To set the month or the year on a date stamp, a finger turns this wheel, which must move its rubber band by exactly one character at a time. It runs on a fixed 4 mm ABS axle, in a space 7.95 mm long between a cheek, where a groove 0.6 mm deep at 3.1 mm radius takes this wheel's own gate stub, and the flat face of the next wheel, whose gate stub circles at 3.1 mm radius, and its rim must stay within 10.5 mm of the axis, where a fixed bar crosses above it. The band is 6.8 mm wide, with twelve blocks at 4.5 mm pitch measured in the middle of its 0.5 mm web, a lug 2.4 mm wide and 0.4 mm high with 45° flanks behind each block, and inked type that stands 2.15 mm above its back; the rim takes about 5 N, and two wheels a stamp make 1,000,000 a year.

Wheel and drum are one acetal moulding, which runs on the ABS axle without grease.

The drum has eight flats, each for one block, so an eighth of a turn is one character. Each flat has a seat 3 mm wide for the lug, so the band is driven positively. The type on it reaches 7.6 mm from the axis and the rim 10 mm, which leaves 2.4 mm to keep the finger off the ink. Ten flats would leave only 1 mm.

The rim is a 0.8 mm disc with 90 serrations, 0.25 mm deep, for grip. It also keeps the band from wandering off that end of the drum.

The wheel is 7.75 mm long, so it turns freely in its space. The drum is cored out round a 5.9 mm hub for even walls. The hub stops 0.6 mm short to clear the next wheel's gate stub, and the drum's open end is tapered to lead the band on. All of it opens along the axis of the mould.

The model, in FreeCAD:

```python
"""Wide wheel."""

from math import cos, pi, radians, sin, tan

import FreeCAD as App
import Part
from FreeCAD import Vector

DRAFT = 0.5  # degrees
PLAY = 0.15  # by which the drum is longer than its band
FIT = 0.1  # a side, between bore and axle
EDGE = 0.3  # broken edges and small lands
PITCH = 4.5
DRUM_TEETH = 8
WEB, LUG_L, LUG_H, LUG_PLAY = 0.5, 2.4, 0.4, 0.3  # a lug behind each block, and its play a side between the drum's teeth
LOOP_R = PITCH / 2 / tan(pi / DRUM_TEETH)  # from the wheel axis to the middle of the web, round the drum
WHEEL_D, SERRATIONS, SERRATION = 20, 90, 0.25
WHEEL_T = 0.8  # the thinnest disc that fills in acetal
WIDE = 6.8
AXLE_D = 4
DRUM_HUB_D = 5.9
DRUM_WALL = 0.8
DRUM_LEAD = 0.6
GATE_R, GATE_ROOM, GATE_TRACK = 3.1, 0.6, 1.8  # a wheel's gate; depth and width of the room that its vestige runs in
BAR_R = 0.6

Z = Vector(0, 0, 1)


def prism(points, height):
    """A polygon in the XY plane, extruded upwards."""
    corners = [Vector(x, y, 0) for x, y in points]
    return Part.Face(Part.makePolygon(corners + corners[:1])).extrude(Z * height)


def upright_edges(shape):
    return [e for e in shape.Edges if e.BoundBox.ZLength > shape.BoundBox.ZLength / 2]


def lug(length, play=0):
    """The lug under a block's back, with flanks of 45 degrees; with play, its seat in the drum."""
    half = LUG_L / 2 + play
    body = prism([(0, -half), (0, half), (-LUG_H, half - LUG_H), (-LUG_H, LUG_H - half)], length)
    return body.makeFillet(EDGE, [e for e in upright_edges(body) if e.CenterOfMass.x < -LUG_H / 2])


def make_wheel(band):
    radius, length = LOOP_R - WEB / 2, WHEEL_T + band + PLAY
    tip = radius / cos(pi / DRUM_TEETH)

    # a sprocket: a flat for each block, with a seat that drives it by its lug
    angles = [(2 * k + 1) * pi / DRUM_TEETH for k in range(DRUM_TEETH)]
    wheel = prism([(tip * cos(a), tip * sin(a)) for a in angles], length)
    wheel = wheel.makeFillet(BAR_R, upright_edges(wheel))
    seat = lug(length, LUG_PLAY).translated(Vector(radius, 0, 0))
    for k in range(DRUM_TEETH):
        wheel = wheel.cut(seat.rotated(Vector(0, 0, 0), Z, 360 * k / DRUM_TEETH))

    # lead-in
    wheel = wheel.common(Part.makeCone(tip - DRUM_LEAD + length, tip - DRUM_LEAD, length))

    # cored out between rim and hub
    rim, hub, draft = radius - LUG_H - DRUM_WALL, DRUM_HUB_D / 2, length * tan(radians(DRAFT))
    core = Part.makeCone(rim, rim + draft, length).cut(Part.makeCone(hub, hub - draft, length))
    wheel = wheel.cut(core)

    # the hub stops short of the next wheel's gate
    room = Part.makeCylinder(GATE_R + GATE_TRACK / 2, 2 * GATE_ROOM, Vector(0, 0, length - GATE_ROOM))
    wheel = wheel.cut(room)

    points = []
    for k in range(2 * SERRATIONS):
        r, angle = WHEEL_D / 2 - SERRATION * (k % 2), pi * k / SERRATIONS
        points.append((r * cos(angle), r * sin(angle)))
    disc = prism(points, WHEEL_T)
    bore = Part.makeCylinder(AXLE_D / 2 + FIT, length)
    return wheel.fuse(disc).cut(bore).removeSplitter()


result = make_wheel(WIDE)
Part.show(result)
```
